The cover closes a satellite's reaction wheel and holds the upper end of its fixed spindle. Heights count from the housing's rim, which is 106 mm outside and 101 mm inside, with four M3 threads in ears on a 55.5 mm radius: the 7.99 mm spindle ends at +2 mm and has an M4 thread in its end; a 12 mm wave spring needs a seat at -1.5 mm, where a 16 mm collar also strikes with 153 N in launch; the 98 mm flywheel turns at -4.5 mm, and its screw heads, 13 to 18 mm from the axis, reach -2 mm. Up to 8 mm above the rim is free, and 48 covers a year are needed.

Spindle and housing must share one axis, so the cover's register and its spindle bore are cut in one set-up. It is milled from 6061 from both sides and anodised, with the spindle bore masked: a film of 0.01 mm would take up the bore's 0.01 mm of play.

The register is 100.9 mm across and enters the 101 mm housing by 1.5 mm. A 16 mm boss in the middle comes down to the same level. Its face seats the spring and meets the collar over its full width, and its 8 mm bore holds the last 3.5 mm of the spindle. A countersunk M4 screw ties boss and spindle together.

Between boss and rim the cover is only 1.5 mm thick, to save mass. This web lies 3.5 mm above the rim, 5.5 mm clear of the rotor's screw heads, and a skirt about 2 mm thick stiffens its edge. Four ears 2 mm thick take the M3 screws. The whole stands 5 mm above the rim.

CAD program (OpenSCAD, mm):

```openscad
/* Wheel cover. z = 0 is the underside of the wheel's housing; the rim, from which the brief counts heights, lies at z = 37.5. */

$fn = 192;
eps = 0.01;

CLEAR_3 = 3.4;
CLEAR_4 = 4.5;

function polar(radius, angle) = [radius * cos(angle), radius * sin(angle)];
function circle_of(radius, count, start = 0) =
    [for (k = [0 : count - 1]) polar(radius, start + 360 * k / count)];

WHEEL_H = 42.5;
WHEEL_WALL_H = 37.5;
WHEEL_OD = 106;
WHEEL_ID = 101;
WHEEL_LID_SCREWS = circle_of(55.5, 4, 45);
WHEEL_EAR_D = 8;
WHEEL_EAR_T = 2;
WHEEL_EAR_FILLET = 5.5;
BEARING_BORE = 8;
BEARING_W = 7;
BEARING_Z = [9, 24];
HUB_TOP = BEARING_Z[1] + BEARING_W;
SPINDLE_TOP = WHEEL_H - 3;
COLLAR_D = 16;
COLLAR_H = 2.2;
WAVE_GAP = 2.8;
COVER_BOSS_Z = HUB_TOP + COLLAR_H + WAVE_GAP;
COVER_T = 1.5;
SCREW_HEAD_R = 1.12 * 4;

module on_plane(z, points) {
    for (p = points)
        translate([p[0], p[1], z])
            children();
}

// Cuts downwards from the current origin.
module drill(d, depth) {
    translate([0, 0, -depth])
        cylinder(h = depth, d = d);
}

module wheel_outline() {
    offset(r = -WHEEL_EAR_FILLET)
        offset(delta = WHEEL_EAR_FILLET) {
            circle(d = WHEEL_OD);
            for (p = WHEEL_LID_SCREWS)
                translate(p)
                    circle(d = WHEEL_EAR_D);
        }
}

module countersink(hole_r, head_r) {
    sink = head_r - hole_r; // 90 degree head
    translate([0, 0, -sink])
        cylinder(h = sink + eps, r1 = hole_r, r2 = head_r + eps);
}

// its boss holds the spindle's upper end and seats the preload spring
module wheel_cover() {
    difference() {
        union() {
            difference() {
                union() {
                    translate([0, 0, WHEEL_WALL_H])
                        linear_extrude(height = WHEEL_EAR_T)
                            wheel_outline();
                    translate([0, 0, COVER_BOSS_Z])
                        cylinder(h = WHEEL_H - COVER_BOSS_Z, r = WHEEL_ID / 2 - 0.05);
                }
                translate([0, 0, WHEEL_H - COVER_T])
                    drill(WHEEL_ID - 4, WHEEL_H);
            }
            translate([0, 0, COVER_BOSS_Z])
                cylinder(h = WHEEL_H - COVER_BOSS_Z, d = COLLAR_D);
        }
        translate([0, 0, SPINDLE_TOP])
            drill(BEARING_BORE, WHEEL_H);
        translate([0, 0, WHEEL_H]) {
            countersink(CLEAR_4 / 2, SCREW_HEAD_R);
            translate([0, 0, eps])
                drill(CLEAR_4, WHEEL_H);
        }
        on_plane(WHEEL_H, WHEEL_LID_SCREWS)
            drill(CLEAR_3, WHEEL_H);
    }
}

wheel_cover();
```
